- A stem of artificial foliage beside the lower bird in an ornamental cage. It carries three cloth leaves, 10 to 13 mm long, in front of the bird.
- Datum: the axis of the bird's post, with z = 0 on the felt floor; −y is the viewer's side.
- It must hold on to the post's round collar, 7.5 mm in diameter between z = 4.5 and 10.5. Another stem already takes the collar up to z = 5.8.
- The bird's breast reaches 15 mm from the axis. Its beak sweeps above z = 34. Its toes hang down to z = 8.1, up to 13 mm from the axis.
- Fitted last, by hand, round a finished post, and nudged into place so that nothing touches the moving head.
- Leaves are glued on. Their weight is negligible.
- 200 a year.

Someone has to fit this by hand and then adjust it, so the stem must bend easily and stay bent. One millimetre of soft copper wire does that, painted as a twig.

It holds by a winding of 312° round the collar, at z = 6.5. Being less than a full turn, it stays flat and only 1 mm high, so it clears the stem below. Soft wire springs back a little and would not grip for long, so the winding also gets a drop of glue.

From the collar the wire runs 19 mm straight to the front, low over the felt and 1.1 mm under the toes, and is past the breast before it climbs. It then rises to z = 22.5 and turns to the left, well under the beak's sweep. The bends have a 2 mm radius. The last two legs, 12 and 11 mm long, give the three leaves room to be glued apart.

The part in FreeCAD (millimetres):

```python
"""Short vine. The origin is the centre of its winding, on the post's axis and 6.5 above the felt.
STEMS and POSTS count from the middle of the cage, with the felt at z = 73.5.
"""

import math
import FreeCAD as App
import Part
from FreeCAD import Vector


def polar(r, angle, about=(0, 0)):
    return about[0] + r * math.cos(math.radians(angle)), about[1] + r * math.sin(math.radians(angle))


POST_STEP = 23
POSTS = [(0, 0), (POST_STEP, -POST_STEP)]  # upper bird, lower bird
POST_D = 6
PERCH_Z = 120.5
PERCH_D = 7
COLLAR_D = 7.5
PERCH_TURN = -104
STEM_D = 1
STEM_BEND_R = 2
STEM_WRAP = 312
PERCH_FRONT = (*polar(1, PERCH_TURN), 0)
STEMS = [
    ((0, 0, 109), POST_D, (-1, 0, 0), (0, -1, 0), 9, [(-18, 1, 110), (-27, 1, 109), (-36, 2, 111), (-43, 1, 110), (-49, 0, 104)]),
    ((0, 0, 102), POST_D, (0, -1, 0), (1, 0, 0), 14, [(-6, -14, 105), (-19, -10, 103), (-25, -6, 99), (-25, 0, 91), (-34, 6, 93), (-42, 8, 93), (-49, 6, 89)]),
    ((0, 0, 105.5), POST_D, (0, -1, 0), (-1, 0, 0), 9, [(-3, -9, 86), (-1.8, -16.5, 86)]),
    ((*polar(-24.5, PERCH_TURN + 90), PERCH_Z), PERCH_D, (0, 0, -1), PERCH_FRONT, 7, [(-28, 7, 106), (-34, 11, 100), (-42, 11, 98)]),
    ((*polar(26.2, PERCH_TURN + 90), PERCH_Z), PERCH_D, (0, 0, 1), PERCH_FRONT, 6, [(30, -11.5, 129)]),
    ((0, 0, 113), POST_D, (0, -1, 0), (1, 0, 0), 11, [(7, -18, 112), (11, -20, 118), (9, -19, 126), (11, -18, 133), (17, -15, 132), (19, -12, 124)]),
    ((*POSTS[1], 78.8), COLLAR_D, (0.6, -0.8, 0), (-0.8, -0.6, 0), 15, [(38, -39, 77), (40, -37, 84), (39, -35, 92), (41, -42, 105), (31, -46, 108), (30, -47, 123)]),
    ((*POSTS[1], 80), COLLAR_D, (0, -1, 0), (-1, 0, 0), 19, [(13, -43, 83), (16, -42, 95), (6, -38, 96)]),
]


def path(points, r):
    """Straight lines through the points, with an arc of the given radius at each corner."""
    edges, end = [], points[0]
    for before, p, after in zip(points, points[1:], points[2:]):
        back, on = (before - p).normalize(), (after - p).normalize()
        half_angle = back.getAngle(on) / 2
        leg = r / math.tan(half_angle)
        start = p + back * leg
        middle = p + (back + on).normalize() * (r / math.sin(half_angle) - r)
        edges.append(Part.LineSegment(end, start).toShape())
        end = p + on * leg
        edges.append(Part.Arc(start, middle, end).toShape())
    edges.append(Part.LineSegment(end, points[-1]).toShape())
    return edges


def wire_along(line, d):
    first = line.Edges[0]
    start, direction = first.valueAt(first.FirstParameter), first.tangentAt(first.FirstParameter)
    profile = Part.Wire([Part.makeCircle(d / 2, start, direction)])
    return line.makePipeShell([profile], True, False)


def stem_corners(number):
    """The corners of a stem about the centre of its winding, from where it leaves the winding."""
    centre, host_d, leave, side, run, corners = STEMS[number]
    start = Vector(*side) * ((host_d + STEM_D) / 2)
    return [start, start + Vector(*leave) * run] + [Vector(*c) - Vector(*centre) for c in corners]


def stem_line(number):
    corners, leave = stem_corners(number), Vector(*STEMS[number][2])
    along, across = polar(1, 360 - STEM_WRAP)
    winding = Part.Arc(corners[0] * along + leave * (corners[0].Length * across), corners[0] * -1, corners[0]).toShape()
    return Part.Wire([winding, *path(corners, STEM_BEND_R)])


number = 7

result = wire_along(stem_line(number), STEM_D)
Part.show(result)
```
